The right hand of a reception robot closes one moving thumb against two fixed fingers, to shake hands or hold 0.3 kg.

Datum: pivot axis z, with z = 0 at the joint between the palm's halves; x runs toward the fingertips when closed.
- Servo horn: flat face at z = 10.5 with two 3 mm pins, 4 mm high, at 7 mm radius. Its clutch slips at 1.2 N m.
- Upper palm: recess 27.5 mm wide up to z = 24.5, then a 12.5 mm bore up to z = 42.
- Fingers: gripping faces at y = -4, from x = 25 to 86, with rubber 0.5 mm proud.
- The thumb carries a rubber pad 42 × 26 × 1.5 mm and must just meet the fingers' rubber.
- Elsewhere the palm reaches up to 25 mm from the axis.
- Swing: 40°. One per robot, two a year.

With drive from below and a bearing above, the thumb becomes a hub between the two: 26 mm across from z = 10.5 to 24, with a 12 mm pin 16 mm long on top. Two 3.1 mm holes take the horn's pins. I print it in PA12, because hub, pin and blade then need no joints.

The blade is 13 mm thick and 80 mm long. Near the hub it is only as high as the recess allows. From x = 32 it is 36 to 40 mm high, which clears the palm's 25 mm reach at every angle and gives the pad a full seat.

The gripping face lies at y = -3. The pad sits in a 1 mm recess and stands 0.5 mm proud, so it meets the fingers' rubber at y = -3.5.

The narrow root is the weak section. When the clutch slips, the tip carries 1.2/0.08 = 15 N. Where the blade leaves the hub, at x = 13, that makes 15 × 67 = 1,005 N mm on 13.5 × 13 mm, or about 3 MPa.

CAD program (FreeCAD, mm):

```python
"""Thumb."""

import FreeCAD as App
import Part
from FreeCAD import Vector

THUMB_L = 80
THUMB_TOP = 24
THUMB_PIN = 12
GRIP_PAD = (42, 26, 1.5)
GRIP_SUNK = 1
THUMB_GRIP_X = 56
SERVO_HORN = 16.5
SERVO_PIN_R = 7
PALM_SERVO_Z = -6


def boss(place, d, start, end):
    """A cylinder from start to end along the z of the place."""
    x, y = place
    return Part.makeCylinder(d / 2, end - start, Vector(x, y, start))


AXIS = (0, 0)


def grip_seat(x, y, z):
    """The pad's pocket, centred on x and z, from y towards -y."""
    length, width, depth = GRIP_PAD[0] + 0.6, GRIP_PAD[1] + 0.6, GRIP_PAD[2]
    return Part.makeBox(length, depth, width, Vector(x - length / 2, y - depth, z - width / 2))


seat = PALM_SERVO_Z + SERVO_HORN

outline = [(0, seat), (32, seat), (32, -17), (THUMB_L, -17), (THUMB_L, 19), (50, 19), (25, THUMB_TOP), (0, THUMB_TOP)]
points = [Vector(x, -3, z) for x, z in outline]
blade = Part.Face(Part.makePolygon(points + points[:1])).extrude(Vector(0, 13, 0))
corners = [e for e in blade.Edges if e.BoundBox.YLength > 12 and e.CenterOfMass.x > 1]
blade = blade.makeFillet(4, corners)

pin = boss(AXIS, THUMB_PIN, THUMB_TOP, THUMB_TOP + 16)
pin = pin.makeChamfer(1, [max(pin.Edges, key=lambda e: e.CenterOfMass.z)])

thumb = blade.fuse(boss(AXIS, 26, seat, THUMB_TOP)).fuse(pin).removeSplitter()
for y in (SERVO_PIN_R, -SERVO_PIN_R):
    thumb = thumb.cut(boss((0, y), 3.1, seat, seat + 5))
thumb = thumb.cut(grip_seat(THUMB_GRIP_X, GRIP_SUNK - 3, 1))

result = thumb
Part.show(result)
```
